Where a motor's power lead enters, a plastic outlet block is screwed to the flat side of the aluminium frame. The joint must keep out dust and splashes at about 110 °C.

Positions are from the middle of the block, x toward the motor's rear:

- Block foot: 30 (x) × 38 mm, corners R2.5, walls 2.2 mm thick, with solid pillars of 4.3 mm radius round its two M3 screws at (0, ±14.5).
- A rubber bush round the lead stands on the gasket. It is up to 12.9 mm wide and reaches 4.2 mm in from the front edge.
- Inside the block, two things sit directly on the frame and must stay clear: a grommet lip of 5 × 12 mm centred at (9.25, 0), and an earth terminal with a 6 mm washer on it at (8.5, 11).

Yearly need: 20,000.

Silicone stands the 110 °C, and a flat sheet part needs only a steel-rule die. I make it 1 mm thick; squeezed by a fifth it still takes up small errors in the moulded foot.

The outline is the block's own, 30 × 38 mm. One opening goes round everything that sits on the frame. Its rear edge lies at x = 12.3, 0.55 mm behind the grommet's lip at 11.75, and leaves a 2.7 mm web, 0.5 mm wider than the 2.2 mm wall on it. A 3.2 mm web, as along the two sides, would end only 0.05 mm from the lip. That gap is too small: the 0.2 mm squeeze under the wall pushes the web's edge about 0.2 mm inward, and a steel-rule die can be off by as much again, so the web would press on the lip or ride up on it. Of the 0.55 mm, these two take 0.4 mm and leave 0.15 mm. The front web is wider, 4.4 mm, so that the bush stands on rubber for its whole 4.2 mm.

Round each screw the opening steps back to leave a land of 4.9 mm radius, which covers the block's pillar. The screw holes are 3.2 mm. The earth washer is 0.8 mm clear of the rear web, so no rubber gets into the earth joint.

The model, in CadQuery:

```python
"""Power gasket."""

import cadquery as cq

BLOCK_GASKET_T = 1


class POWER:
    length, width = 30, 38
    screw_x, screw_y = 0, 14.5


BLOCK_CORNER = 2.5
CLEARANCE = {2.5: 2.9, 3: 3.4, 4: 4.5}


def block_screws(b):
    return [(b.screw_x, b.screw_y), (b.screw_x, -b.screw_y)]


def power_gasket_opening():
    web, front_web, rear_web = 3.2, 4.4, 2.7  # the front carries the bush, the rear keeps clear of the grommet's lip
    lug_d = CLEARANCE[3] + 2 * web
    lugs = (
        cq.Workplane("XY")
        .pushPoints([(x, y + 2 * y / abs(y)) for x, y in block_screws(POWER)])
        .slot2D(4 + lug_d, lug_d, 90)
        .extrude(BLOCK_GASKET_T)
    )
    return (
        cq.Workplane("XY")
        .center((front_web - rear_web) / 2, 0)
        .rect(POWER.length - front_web - rear_web, POWER.width - 2 * web)
        .extrude(BLOCK_GASKET_T)
        .cut(lugs)
        .edges("|Z")
        .filter(lambda e: abs(e.Center().y) > POWER.screw_y + 0.5)
        .fillet(1)
    )


gasket = (
    cq.Workplane("XY")
    .rect(POWER.length, POWER.width)
    .extrude(BLOCK_GASKET_T)
    .edges("|Z")
    .fillet(BLOCK_CORNER)
    .cut(power_gasket_opening())
    .faces(">Z")
    .workplane(origin=(0, 0, 0))
    .pushPoints(block_screws(POWER))
    .hole(3.2)
)

result = gasket
```
